- Keeps a sliding push rod apart from the compressed air in a gripper's cylinder. The rod is 5.94 across, runs without a seal and should be guided as far forward as possible.
- Datum: the tube's rear end, z = 0, which rests on a ledge with a 6.5 hole.
- Rear cap: 8.1 seat, 5 long, with a 7.5 × 1.5 O-ring at z = 1.7 to 3.7.
- Piston: slides along the tube with another 7.5 × 1.5 O-ring, between z = 7 and 14.9. Grooves are cut for an outside of 7.97.
- Front plate: 7.5 hole, z = 46.6 to 48.5. It must stop the tube from coming out forwards.
- Jaw tops lie at z = 57.5; the tube must stay behind them.
- The tube goes in from the rear, through the piston's seal.
- 6 bar outside, coolant mist, 1,000 a year.

A seal runs on the outside and a rod on the inside, and coolant reaches both ends. Stainless 304 needs no coat that could wear. Seamless tube saves drilling a long hole: it is cut off, the nose turned, the bore reamed to 6 H8 and the outside ground to 7.97 h7 at Ra 0.4.

The wall is just under 1 mm. At 6 bar outside, hoop stress is about 0.6 × 4/1 = 2.4 MPa.

At z = 46.3 the outside steps down to a 7.4 nose, which passes the plate's hole. The step can't, so the tube is trapped with about 0.4 of end play and needs no fastener. The step is a 0.5 cone, which also leads the tube into the piston's seal.

The nose ends at z = 55.5, 2 mm behind the jaw tops, so the rod is guided well beyond the plate.

The model, in FreeCAD:

```python
"""Centre tube."""

import FreeCAD as App
import Part
from FreeCAD import Vector

EDGE = 0.3  # broken edges
LEAD = 0.5  # length of the cone
RUN = 0.06  # play of the push rod in the bore; half as much comes off the tube's outside
SINK = 0.2  # chamfer around the nose's tip
HOUSING_H, BODY_H, GUIDE_H = 22, 36, 18.5
BODY_Z = HOUSING_H
GUIDE_Z = BODY_Z + BODY_H
FACE_Z = GUIDE_Z + GUIDE_H
CAP_RING = (36, 1.5, 38, 1.6, 5.4, 3.5, 2.5, 7)
TUBE_D, TUBE_BORE = 8, 6
TUBE_GROUND_D = TUBE_D - RUN / 2
TUBE_NOSE_D, TUBE_PROUD = 7.4, 7
TUBE_FLOAT = 0.3  # under the end plate; the cone that stops it there also leads it into its seal
CAP_RING_Z = 2.5
CAP_FLOOR = 2
CAP_Z = BODY_Z + CAP_RING_Z + CAP_RING[1]
PLATE_T = 1.9
TUBE_Z = CAP_Z + CAP_FLOOR
TUBE_L = FACE_Z + TUBE_PROUD - TUBE_Z
TUBE_SHOULDER = FACE_Z - PLATE_T - TUBE_FLOAT - TUBE_Z
TUBE_SKIN = [(TUBE_GROUND_D, 0, EDGE), (TUBE_GROUND_D, TUBE_SHOULDER - LEAD), (TUBE_NOSE_D, TUBE_SHOULDER), (TUBE_NOSE_D, TUBE_L, SINK)]
TUBE_HOLLOW = [(TUBE_BORE, 0, EDGE), (TUBE_BORE, TUBE_L)]


def half_section(skin, bore):
    """The face that a turned piece is revolved from, with its corners chamfered."""
    corners = [*skin, *reversed(bore)]
    points = [Vector(corner[0] / 2, 0, corner[1]) for corner in corners]
    outline = []
    for i, corner in enumerate(corners):
        point = points[i]
        if len(corner) == 3:
            for neighbour in (points[i - 1], points[(i + 1) % len(points)]):
                outline.append(point + (neighbour - point).normalize() * corner[2])
        else:
            outline.append(point)
    return Part.Face(Part.makePolygon([*outline, outline[0]]))


tube = half_section(TUBE_SKIN, TUBE_HOLLOW).revolve(Vector(0, 0, 0), Vector(0, 0, 1), 360)

result = tube
Part.show(result)
```
